A patrol robot's side skirt has an open scanner slot, and fingers put through it must not reach the drive tyre behind. Design the barrier; we need 24 a year. Heights are from the top of the 3 mm steel floor plate, x is forward from the wheel axis and y outward from the robot's centreline. The slot is open from 28 to 60 mm high, ahead of x = 102. The tyre spans y = 161 to 211 and, at full bump, reaches x = 92 at floor level. The floor's wheel well ends at x = 104, and ahead of it the floor reaches out to about y = 225. A 1.5 mm mudguard, spanning y = 161 to 237, comes forward over the tyre at a height of 72 mm and needs support at x = 106. Nothing may pass y = 237. Allow for a hand pushing with 100 N, and for road spray.

The barrier has to stand between slot and tyre, so I put an upright plate on the floor at x = 106, just ahead of the well. That leaves 14 mm to the tyre at full bump.

It is 1.9 mm mild steel, laser cut flat, welded to the floor and coated with it. The mudguard's front edge is welded to its rear face, which also steadies the plate.

The plate is 100 mm high, 40 mm above the top of the slot. Long fingers can still hook over that, but behind the plate they meet the mudguard, 28 mm below its top, which covers the whole width of the tyre. Its 130 mm width runs from y = 105 to 235, which covers the tyre and reaches well inboard of it.

Since fingers can reach the top edge, I take the 100 N push there: it bends the foot with 100 × 100 = 10,000 Nmm. The floor carries about 120 mm of the width, so over 120 × 1.9²/6 = 72 mm³ that is 139 MPa, about 60% of yield, even without the mudguard's help. The upper corners have a 10 mm radius.

The part in build123d (millimetres):

```python
"""Wheel guard. Keeps fingers in the scanner slot from the tyre.

Drawn in its own axes: x runs across from the middle of its width (y = 170 on the robot), y up from the floor plate, and z forward from its rear face (x = 106 on the robot).
"""

import math
from build123d import *

def symmetric(half):
    """A symmetric outline from the corners of its half at positive x."""
    return [*half, *[(-p[0], *p[1:]) for p in reversed(half)]]


T19 = 1.9
GUARD_W = 130
GUARD_H = 100


def outline(corners, grow=0):
    """A sketch through corners (u, v) or (u, v, radius), grown or shrunk all round."""
    points, turns = [Vector(corner[:2]) for corner in corners], []
    for before, point, after, corner in zip(points[-1:] + points, points, points[1:] + points, corners):
        a, b = (before - point).normalized(), (after - point).normalized()
        half, radius = math.radians(a.get_angle(b)) / 2, sum(corner[2:])
        turns.append([point + a * (radius / math.tan(half)), point + (a + b).normalized() * (radius / math.sin(half) - radius), point + b * (radius / math.tan(half))] if radius else [point])
    edges = [Edge.make_line(a[-1], b[0]) for a, b in zip(turns, turns[1:] + turns)] + [Edge.make_three_point_arc(*turn) for turn in turns if len(turn) == 3]
    with BuildSketch() as sketch:
        make_face(edges)
        if grow:
            offset(amount=grow, kind=Kind.INTERSECTION)
    return sketch.sketch


def pad(sketch, start, end, plane=Plane.XY, mode=Mode.ADD):
    """A sketch extruded between two levels over a plane."""
    extrude(plane.offset(start) * sketch, amount=end - start, dir=plane.z_dir, mode=mode)


with BuildPart() as part:
    pad(outline(symmetric([(GUARD_W / 2, 0), (GUARD_W / 2, GUARD_H, 10)])), 0, T19)

result = part.part
```
